This panel closes the underside of a desk's drawer case and passes the whole load into a steel base. Datum: centre of its upper face, x along the width, y to the rear.

- It matches the top panel, 1,200 x 500.
- Uprights 18 thick stand on it, centred at x = 0 and ±591, and along y = 238. Their lower edges hold 8 x 30 dowels, 19 deep, at y = 0 and ±160, and along the rear one at x = ±192 and ±512.
- The same edges have pilots for 4 x 45 screws at y = ±128, and along the rear one at x = ±128 and ±448.
- The base bolts on from below with M6 x 25 bolts at x = ±515 and ±565, y = ±195, through 4 mm plate and 2 mm of washers. Each may pull 230 N, repeatedly.
- A 2 mm wall bracket takes two 3.5 x 16 screws from below at x = 480, 14 and 32 from the rear edge.
- Knees pass underneath. Black, dry indoor use; no edge-banding machine.
- 3,000 a year.

The panel has to hold bolts that are pulled again and again, and stay smooth underneath. I use 18 mm MDF, routed, primed and lacquered black, which needs no edge banding. All edges are rounded to 1 mm.

Screws straight into MDF could work loose under repeated pulls of 230 N, so the eight base bolts get 7.5 mm through holes for T-nuts driven from above, whose flanges bear on the upper face. After plate and washers, a 25 mm bolt has 19 left, which suits the 18 mm board.

Dowel holes are 8 across and 12 deep. They take the 11 mm of dowel that stands out and leave 6 mm of board below. The ten screw holes are countersunk from underneath, so no head catches a knee. The bracket's two pilots are 2.5 across and 15 deep, 1 mm more than the screws reach, and stop 3 mm short of the upper face.

The part in FreeCAD (millimetres):

```python
"""Bottom."""

import FreeCAD as App
import Part
from FreeCAD import Vector

WIDTH = 1200
DEPTH = 500
BOARD = 18
EDGE_R = 1
BACK_Y = 238
INNER_X = WIDTH / 2 - BOARD
SIDE_X = INNER_X + BOARD / 2
FACE_HOLE = 12
DOWEL_D = 8
DOWEL_YS, SCREW_YS = (-160, 0, 160), (-128, 128)  # along sides and divider
DOWEL_XS, SCREW_XS = (-512, -192, 192, 512), (-448, -128, 128, 448)  # along the back
DOWEL_SPOTS, SCREW_SPOTS = ([(x, y) for x in (0, -SIDE_X, SIDE_X) for y in ys] + [(x, BACK_Y) for x in xs]
                            for ys, xs in ((DOWEL_YS, DOWEL_XS), (SCREW_YS, SCREW_XS)))
PILOT = {3: 2, 3.5: 2.5, 4: 2.8}  # drills for wood screws
CASE_SCREW_D = 4
T_NUT_D = 7.5
BRACKET_T = 2
BRACKET_HOLES = (14, 32)
BRACKET_X, BRACKET_SCREW_D, BRACKET_SCREW_L = 480, 3.5, 16
LEG_X = 540
LEG_Y = 195
PLATE_HOLES = (-25, 25)
LEGS = [(x, y) for x in (-LEG_X, LEG_X) for y in (-LEG_Y, LEG_Y)]
PLATE_BOLTS = [(x + across, y) for x, y in LEGS for across in PLATE_HOLES]

bottom = Part.makeBox(WIDTH, DEPTH, BOARD, Vector(-WIDTH / 2, -DEPTH / 2, -BOARD))
bottom = bottom.makeFillet(EDGE_R, bottom.Edges)

bottom = bottom.cut([Part.makeCylinder(DOWEL_D / 2, FACE_HOLE, Vector(x, y, -FACE_HOLE))
                     for x, y in DOWEL_SPOTS])
bottom = bottom.cut([Part.makeCylinder(T_NUT_D / 2, BOARD + 2, Vector(x, y, -BOARD - 1))
                     for x, y in PLATE_BOLTS])
bottom = bottom.cut([Part.makeCylinder((CASE_SCREW_D + 0.5) / 2, BOARD + 2, Vector(x, y, -BOARD - 1))
                     for x, y in SCREW_SPOTS])
# 90 degree countersinks, as deep as their radius
bottom = bottom.cut([Part.makeCone(CASE_SCREW_D, 0, CASE_SCREW_D, Vector(x, y, -BOARD))
                     for x, y in SCREW_SPOTS])
bottom = bottom.cut([Part.makeCylinder(PILOT[BRACKET_SCREW_D] / 2, BRACKET_SCREW_L - BRACKET_T + 1,
                                       Vector(BRACKET_X, DEPTH / 2 - y, -BOARD))
                     for y in BRACKET_HOLES])

result = bottom
Part.show(result)
```
